At the lower end of a 110 kV bushing, this seal keeps the bushing's own oil apart from the oil of the transformer tank. It lies between the flat ground end of a porcelain tube, 64 mm bore and 104 mm outside, and a flat metal face from which a 63.5 mm spigot rises into that bore; a hard stop ring with an 88 mm bore holds the two faces 3 mm apart and carries the bushing's 49 kN of spring load. The seal has oil at up to 100 °C on both sides and frost down to -25 °C when the unit is idle, with 120 needed per year.

The stop ring carries the spring load, so the rubber only has to seal. A flat nitrile ring 4 mm thick is pressed to the 3 mm gap, a squeeze of 25 % that doesn't depend on how hard the springs push.

The hole is 62 mm, slightly smaller than the 63.5 mm spigot. The ring is stretched over the spigot, which centres it and holds it there while the joint is closed.

The outside is 78 mm, well short of the stop ring's 88 mm bore, because rubber changes shape and not volume. Pressed to 3 mm, the ring grows to about √(63.5² + (78² - 62²) × 4 / 3) = 84 mm. That still leaves 2 mm all round. A ring that filled the space from the start would have nowhere to go, and would hold the faces off the stop.

It is cut from sheet, with no further work.

The model, in OpenSCAD:

```openscad
// End gasket.

$fn = 180;

GASKET_T = 4;
GASKET_FIT = 0.98;  // of the spigot that a gasket is stretched over
SPIGOT_PLAY = 0.25;
BUSHING_SEAL_W = 7;  // the gaskets inside the porcelains' stop rings
TAIL_BORE = 64;

eps = 0.01;

// A ring or tube, from z = 0 up.
module ring(outside, inside, height) {
    difference() {
        cylinder(d = outside, h = height);
        translate([0, 0, -eps])
            cylinder(d = inside, h = height + 2 * eps);
    }
}

register = TAIL_BORE;

ring(register + 2 * BUSHING_SEAL_W, floor(GASKET_FIT * (register - 2 * SPIGOT_PLAY)), GASKET_T);
```
